A waterjet nozzle moves 190 mm up and down on a small slide. A cover that travels with the slide must keep spray off its rail and air cylinder.

Datum: the slide bar's centre line, its front face and a level 12 below its lower end (right, back, up).

- The bar is 70 wide. The cover lies on its front. M5 screws at (0, 330) and (0, 420) hold it; M6 screws at (−4, 76), (24, 76) and (±25, 35) pass through it for nozzle valve and shield.
- The fixed cylinder's head plate spans −123 to −57 and starts 2 back. With the slide down, its screws reach 482 up.
- A fixed arm ends at −135. The fixed base plate starts 60 back.
- With the slide up, the fixed rail reaches 86 below the datum. It is stainless, and its blocks have double seals and scrapers.
- The nozzle's tip, in front of the cover, is 130 below the datum.
- A tube clamp sits on the right side: two M6, 40 back, at 445 and 465 up. It is pushed with 45 N.
- A separate lid closes the top.
- 100 a year.

Everything here is about passing fixed parts closely while moving. A channel of 2 mm aluminium 5052, laser-cut and bent twice, does it and adds only about 0.9 kg to the slide.

The left wall runs between the cylinder's head plate and the fixed arm, with 5 to spare on either side. The right wall stands just outside the bar, at 41. Both go back 56 and stop 4 short of the base plate, which closes more than half of the open side wherever the slide stands. The front lies on the bar and passes the head plate by 2.

Height comes from the lowest position: the cylinder's screws then reach 482, so the walls end at 488, where the lid goes on.

At the foot the highest position counts: with the slide up, a cover that started at the datum would leave the rail's lowest 86 out in the spray. Front and walls therefore start 90 below the datum. That hides the rail's end by 4, adds about 0.14 kg and leaves the foot 40 above the nozzle's tip. The foot stays open, so the rail must stay stainless, and its blocks must keep their double seals and scrapers.

The front has two 5.5 holes for its own screws and four of 6.6, through which valve and shield clamp it to the bar. Two more in the right wall take the tube clamp.

The part in FreeCAD (millimetres):

```python
"""Jet housing."""

import FreeCAD as App
import Part
from FreeCAD import Vector

RIGHT = Vector(1, 0, 0)
FRONT = Vector(0, -1, 0)
CLEAR = {3: 3.4, 4: 4.5, 5: 5.5, 6: 6.6, 8: 9, 10: 11, 12: 13.5}
RAIL_20 = dict(size=20, kg_m=2.2, block_g=300, w=20, h=17.5, waist=14.6, pitch=60, screw=5, hole=6, head=9.5, sink=8.5, top=30, gap=4.6, block_w=44, block_l=77.5, steel=50.5, along=36, across=32, thread=5, deep=6)
CRADLE_FRONT = 113
JET_PARK = 30  # JET_COIL_ZS counts from a level so far below the datum
NOZZLE_X = 445
JET_LEFT = 305
JET_RIGHT = 474
JET_TOP = 490
JET_COVER_FOOT = -90  # with the slide up, the rail reaches 86 below the datum
JET_SHEET = 2
JET_SPACER_T = 25
JET_BASE_Y = CRADLE_FRONT + JET_SPACER_T
JET_RAIL_X = 435
JET_BAR_T = 30
JET_COVER_ZS = (330, 420)
JET_BAR_Y = JET_BASE_Y - RAIL_20["top"] - JET_BAR_T
SHIELD_SCREW_Z = 35
VALVE_Z = 92
VALVE_H = 48
VALVE_SPAN = 28
JET_COIL_ZS = (180, 485)
CLAMP_SPAN = 20
HOUSING_CLAMP_Y = 118


def rods(d, way, length, points):
    """Cylinders from points along a way."""
    return [Part.makeCylinder(d / 2, length, Vector(*p), way) for p in points]


def rounded_block(x0, x1, y0, y1, z0, z1, r):
    """A block with its two upright edges at y0 rounded."""
    block = Part.makeBox(x1 - x0, y1 - y0, z1 - z0, Vector(x0, y0, z0))
    edges = [e for e in block.Edges
             if e.BoundBox.ZLength > (z1 - z0) / 2 and abs(e.CenterOfMass.y - y0) < 0.001]
    return block.makeFillet(r, edges)


VALVE_SCREWS = [(NOZZLE_X + s * VALVE_SPAN / 2, VALVE_Z - VALVE_H / 3) for s in (-1, 1)]
SHIELD_SCREWS = [(JET_RAIL_X + s * 25, SHIELD_SCREW_Z) for s in (-1, 1)]

t, deep = JET_SHEET, JET_BASE_Y - 4 - JET_BAR_Y
left, right = JET_LEFT + t / 2 - JET_RAIL_X, JET_RIGHT + t / 2 - JET_RAIL_X
bend = 3  # inside radius
foot, top = JET_COVER_FOOT, JET_TOP - t

outside = rounded_block(left - t / 2, right + t / 2, -t, deep, foot, top, bend + t)
inside = rounded_block(left + t / 2, right - t / 2, 0, deep + 1, foot - 1, top + 1, bend)
housing = outside.cut(inside)

holes = rods(CLEAR[6], FRONT, t, [(x - JET_RAIL_X, 0, z) for x, z in VALVE_SCREWS + SHIELD_SCREWS])
holes += rods(CLEAR[5], FRONT, t, [(0, 0, z) for z in JET_COVER_ZS])
holes += rods(CLEAR[6], RIGHT, t, [(right - t / 2, HOUSING_CLAMP_Y - JET_BAR_Y, JET_COIL_ZS[1] - JET_PARK + s * CLAMP_SPAN / 2) for s in (-1, 1)])
housing = housing.cut(holes)

result = housing.removeSplitter()
Part.show(result)
```
